Two servos in a figure's head nod and tilt it by pushing rods down to the neck. Each needs a lever between its horn and its rod.

Datum: the servo's axis and the outer face of its horn.
- Horn: 20 mm across, centring boss 8 mm in diameter and 1.5 mm high, four M2 threads on a 15 mm circle, 3.6 mm deep.
- Rod: ball joint 22 mm from the axis, held by an M3 screw; the ball's centre stands 6 mm off the lever's outer face.
- Frame: a plate 2 mm behind the horn's face, with screw heads 1.4 mm high on it.
- Swing: up to 49° from the middle, where lever and rod are square. The rod leans too, so they end up to 56° from square.
- Servo torque: 0.8 N m rated, 2.4 N m peak.
- Any play shows as a trembling head.
- 48 a year, indoors.

At peak torque the rod's push square to the lever is 2.4 N m / 22 mm = 109 N. At the end of the swing the force along the rod rises to 109 / cos 56° = 195 N, of which 162 N runs along the lever.

The ball stands proud, so these forces bend and twist the lever as well. At 3 mm thick and 9 mm wide, the bending is 162 × 7.5 / 13.5 = 90 MPa and the twist about 38 MPa. Together that is under 120 MPa, against 276 for 6061-T6, so a flat laser-cut plate is enough.

A 22 mm disc covers the horn, and the arm tapers from it to a 9 mm round end. The centre is reamed to 8 mm to fit the horn's boss, which keeps the lever true, while four M2 screws clamp it. The ball's M3 screw goes into a tapped hole with six turns, so no nut stands on the side toward the frame.

The model, in FreeCAD:

```python
"""Neck crank."""

import math
import FreeCAD as App
import Part
from FreeCAD import Vector

SMALL_CIRCLE, SMALL_PILOT = 15, 8
ROD_Y = 22
CRANK_T = 3


def sin(degrees):
    return math.sin(math.radians(degrees))


def cos(degrees):
    return math.cos(math.radians(degrees))


def ring_of(circle, count=4, start=45):
    return [(circle / 2 * cos(start + 360 * k / count), circle / 2 * sin(start + 360 * k / count)) for k in range(count)]


HOLES = [(ROD_Y, 0, 3), (0, 0, SMALL_PILOT), *((x, y, 2.4) for x, y in ring_of(SMALL_CIRCLE))]

sides = Part.makePolygon([Vector(ROD_Y, 4.5, 0), Vector(0, 9, 0), Vector(0, -9, 0), Vector(ROD_Y, -4.5, 0)])
end = Part.Arc(Vector(ROD_Y, -4.5, 0), Vector(ROD_Y + 4.5, 0, 0), Vector(ROD_Y, 4.5, 0)).toShape()
arm = Part.Face(Part.Wire(sides.Edges + [end])).extrude(Vector(0, 0, CRANK_T))

crank = Part.makeCylinder(11, CRANK_T).fuse(arm).removeSplitter()
crank = crank.cut([Part.makeCylinder(d / 2, CRANK_T + 2, Vector(x, y, -1)) for x, y, d in HOLES])

result = crank
Part.show(result)
```
